This wall closes the back of a turntable's plinth and carries its connectors and the hinges of its cover. Positions count from the centre of the wall's face.

- Fills a height of 46 mm between top plate and bottom panel, and 500 mm between two cheeks. Its inner and outer faces are set 24 mm apart.
- Each cheek has a groove 9.2 mm wide and 6.5 mm deep, level with the wall's inner face.
- Two connector plates, 152 x 42 mm, lie on the outside, centred 100 mm left and right; 2.9 mm screws 69 mm either side of each plate's centre. Their sockets and nuts need 115 x 27 mm of passage.
- Three hinges at 0 and ±218 mm, each with two 4 mm wood screws 8 mm either side, 9.5 mm above centre, reaching 19 mm in. Each screw may be pulled with 225 N.
- The bottom panel's 4 mm screws enter from below at 0 and ±180 mm, 9 mm from the inner face and 23 mm deep.
- 300 a year.

Screws from two directions and two large openings share a strip only 46 mm high, so the layout is mostly a matter of keeping them apart. I use 24 mm MDF, routed from its outer face and lacquered.

Each end is cut back to a tongue 9 mm thick and 6 mm long, which is glued into the cheek's groove.

The windows are 120 x 30 mm with 5 mm corners that a cutter can leave. They pass the 115 x 27 mm of hardware, and 8 mm of board stays above and below.

The hinge screws pull straight out of the face, where MDF holds better than in its edge. Their pilots are 2.8 mm across and 20 mm deep, so the screws grip over their full 19 mm; the 225 N is to be tested. The plates' pilots are 2 mm and 15 mm deep.

The pilots for the bottom panel are drilled 25 mm up the edge in a jig. At 0 and ±180 mm they run beside the windows, not into them.

The part in CadQuery (millimetres):

```python
"""Rear wall."""

import cadquery as cq

WIDTH, DEPTH, BASE_Z, TOP_Z = 532, 416, 20, 100
CHEEK_T = 16
FASCIA_T = 6
TOP_T, BOTTOM_T, FRONT_T = 22, 12, 18
INNER = WIDTH - 2 * CHEEK_T
REAR_T = FRONT_T + FASCIA_T
FLOOR_Z, ROOF_Z, WALL_Y = BASE_Z + BOTTOM_T, TOP_Z - TOP_T, DEPTH / 2 - REAR_T
WALL_H = ROOF_Z - FLOOR_Z
WALL_Z = FLOOR_Z + WALL_H / 2
TONGUE = 6
TONGUE_T = 9
BOTTOM_SCREWS = [(x, y * (WALL_Y + FRONT_T / 2)) for y in (-1, 1) for x in (-180, 0, 180)]
PLATE_X = 100
PLATE_SCREWS = (-69, 69)
WINDOW = (120, 30)
HINGE_X = (-218, 0, 218)
HINGE_Z = 106.5
CASE_SCREWS = [(-8, -42), (8, -42)]


def wall_blank(thickness):
    """A wall as seen from outside, on its inner face, with a tongue at each end and pilots for the bottom."""
    tongues = cq.Workplane("XY").box(INNER + 2 * TONGUE, WALL_H, TONGUE_T, centered=(True, True, False))
    return (
        cq.Workplane("XY")
        .box(INNER, WALL_H, thickness, centered=(True, True, False))
        .union(tongues)
        .faces("<Y")
        .workplane(origin=(0, 0, 0))
        .pushPoints([(x, y - WALL_Y) for x, y in BOTTOM_SCREWS if y > 0])
        .hole(2.8, 25)
    )


windows = (
    cq.Workplane("XY")
    .pushPoints([(-PLATE_X, 0), (PLATE_X, 0)])
    .rect(*WINDOW)
    .extrude(REAR_T)
    .edges("|Z")
    .fillet(5)
)

result = (
    wall_blank(REAR_T)
    .cut(windows)
    .faces(">Z")
    .workplane(origin=(0, 0, 0))
    .pushPoints([(side * PLATE_X + x, 0) for side in (-1, 1) for x in PLATE_SCREWS])
    .hole(2, 15)
    .faces(">Z")
    .workplane(origin=(0, 0, 0))
    .pushPoints([(h + x, HINGE_Z + z - WALL_Z) for h in HINGE_X for x, z in CASE_SCREWS])
    .hole(2.8, 20)
)
```
